Design the top plate of a robot's torso. The head turns on it, and the chest and back covers hang from it. One is made a year.

Heights count from the tops of the two side flanges that it rests on; x is from the centre plane, y from midway between the frames, rear positive.

- Side flanges: M2 threads at x ±29, y 2.5.
- Neck servo, above: its horn faces down at x 0, y 3, with an 8 mm boss 1.5 mm high and M2 threads on a 12 mm circle.
- Covers: they bear on the planes y = -19 and y = 19. Their M2 screws come in level, 7 mm down, at x ±33 in front and ±30 behind.
- Frames: they end 12.5 mm down.
- Chest cover: its top has a round neckline, 38.8 mm wide and 8.3 mm deep, which should not gape.

The 1.6 kg robot falls on its covers, with about 3 J.

Cover screws that come in level need upright metal, and the neck needs a flat seat. One folded sheet gives both: 2 mm aluminium 5052-H32, laser-cut, folded and drilled in a jig.

Four tabs fold down, with their outer faces at y ±19 where the covers bear. They end 12 mm below the underside, just above the frames, and are tapped M2. The front pair is 14.5 mm wide and the rear pair 21.5 mm.

Between the front tabs the sheet runs out in a round lobe, 38 mm wide and 8 mm deep, which fills the neckline but for a gap of 0.3 mm in front and 0.4 mm at each side. It also gives the top of the chest something to press on in a fall.

The neck boss centres in an 8.25 mm hole with four screw holes round it. The two screws into the side flanges are countersunk, so the turning head has a flat deck beneath it.

The part in FreeCAD (millimetres):

```python
"""Deck. Its underside lies on XY; four tabs fold down and take the covers' upper screws.
DECK_Z (the deck's top) and the screws' heights count from the hips, 108 below the underside."""

import math
import FreeCAD as App
import Part
from FreeCAD import Vector

MEDIUM = 2
M2 = 2
M2_CLEAR = 2.2
M2_HEAD = 4.5
MARK_D, MARK_IN = 1.4, 3  # small holes on the line of a bend, this far from its ends
BOSS_D = 8
HUB_R = 6  # radius of the ring of M2 holes in the neck servo's horn
SLOT_W = BOSS_D + 0.25  # diameter of the hole for the neck boss
TORSO_Y = 19  # outside of the front and rear frames
DECK_Z, DECK_X, DECK_SCREW = 110, 37.5, (29, 2.5)
DECK_TAB_IN, DECK_TAB_OUT, DECK_TAB_L = (21, 14), 35.5, 14  # the tabs begin here in front and behind
NECKLINE_W = 38
NECKLINE_DEPTH = 8
NECK_Y = 3
CHEST_SCREWS = ((33, 101), (27, 32.5))
BACK_SCREWS = ((30, 101), (30, 21))


def sin(degrees):
    return math.sin(math.radians(degrees))


def cos(degrees):
    return math.cos(math.radians(degrees))


def pair(x, y):
    return [(-x, y), (x, y)]


def ring(*angles):
    return [(HUB_R * cos(a), HUB_R * sin(a)) for a in angles]


def both_sides(half):
    """An outline from its right half."""
    return half + [(-x, y) for x, y in reversed(half)]


HORN_SQUARE = ring(45, 135, 225, 315)


def fold(start, e, width, t):
    """A bend that leaves the deck at start toward e * y and turns down."""
    corners = [(-width / 2, 0), (width / 2, 0), (width / 2, t), (-width / 2, t), (-width / 2, 0)]
    section = Part.Face(Part.makePolygon([start + Vector(x, 0, z) for x, z in corners]))
    return section.revolve(start - Vector(0, 0, t), Vector(-e, 0, 0), 90)


def tab(corner, width, length, t, r):
    """An upright wall with its lower corners rounded."""
    wall = Part.makeBox(width, t, length, corner)
    lower = [e for e in wall.Edges if e.CenterOfMass.z < corner.z + 0.01 and e.BoundBox.XLength < 0.01]
    return wall.makeFillet(r, lower)


def drill(points, direction, d, t, sunk=False):
    """Holes through one wall; a countersink lies on the face where they start."""
    holes = [Part.makeCylinder(d / 2, t, p, direction) for p in points]
    if sunk:
        holes += [Part.makeCone(M2_HEAD / 2, d / 2, (M2_HEAD - d) / 2, p, direction) for p in points]
    return holes


edge = TORSO_Y - 2 * MEDIUM
front, rear = ([(DECK_X, edge - 2), (DECK_TAB_OUT, edge - 1), (DECK_TAB_OUT, edge), (x, edge), (x, edge - 1.5), (x - 2, edge - 1.5), (x - 2, TORSO_Y)] for x in DECK_TAB_IN)

outline = Part.makePolygon([Vector(x, y, 0) for x, y in both_sides([(x, -y) for x, y in reversed(front)] + rear)])
lobe = Part.Arc(Vector(-NECKLINE_W / 2, -TORSO_Y, 0), Vector(0, -TORSO_Y - NECKLINE_DEPTH, 0), Vector(NECKLINE_W / 2, -TORSO_Y, 0)).toShape()
deck = Part.Face(Part.Wire(outline.Edges + [lobe])).extrude(Vector(0, 0, MEDIUM))

tabs, holes = [], []
for e, inner, (x, z) in zip((-1, 1), DECK_TAB_IN, (CHEST_SCREWS[0], BACK_SCREWS[0])):
    middle, width = (inner + DECK_TAB_OUT) / 2, DECK_TAB_OUT - inner
    inside = e * (TORSO_Y - MEDIUM)
    for s in (1, -1):
        tabs.append(fold(Vector(s * middle, e * edge, 0), e, width, MEDIUM))
        corner = Vector(s * middle - width / 2, min(inside, e * TORSO_Y), MEDIUM - DECK_TAB_L)
        tabs.append(tab(corner, width, DECK_TAB_L - 2 * MEDIUM, MEDIUM, 1))
        marks = [Vector(s * middle + i * (width / 2 - MARK_IN), e * edge, -MEDIUM) for i in (-1, 1)]
        holes += drill(marks, Vector(0, e, 1), MARK_D, 2 * MEDIUM + 0.1)
        holes += drill([Vector(s * x, inside, z - DECK_Z + MEDIUM)], Vector(0, e, 0), M2, MEDIUM)

up, down = Vector(0, 0, 1), Vector(0, 0, -1)
holes += drill([Vector(0, NECK_Y, 0)], up, SLOT_W, MEDIUM)
holes += drill([Vector(x, y + NECK_Y, 0) for x, y in HORN_SQUARE], up, M2_CLEAR, MEDIUM)
holes += drill([Vector(x, y, MEDIUM) for x, y in pair(*DECK_SCREW)], down, M2_CLEAR, MEDIUM, sunk=True)

result = deck.multiFuse(tabs).removeSplitter().cut(holes)
Part.show(result)
```
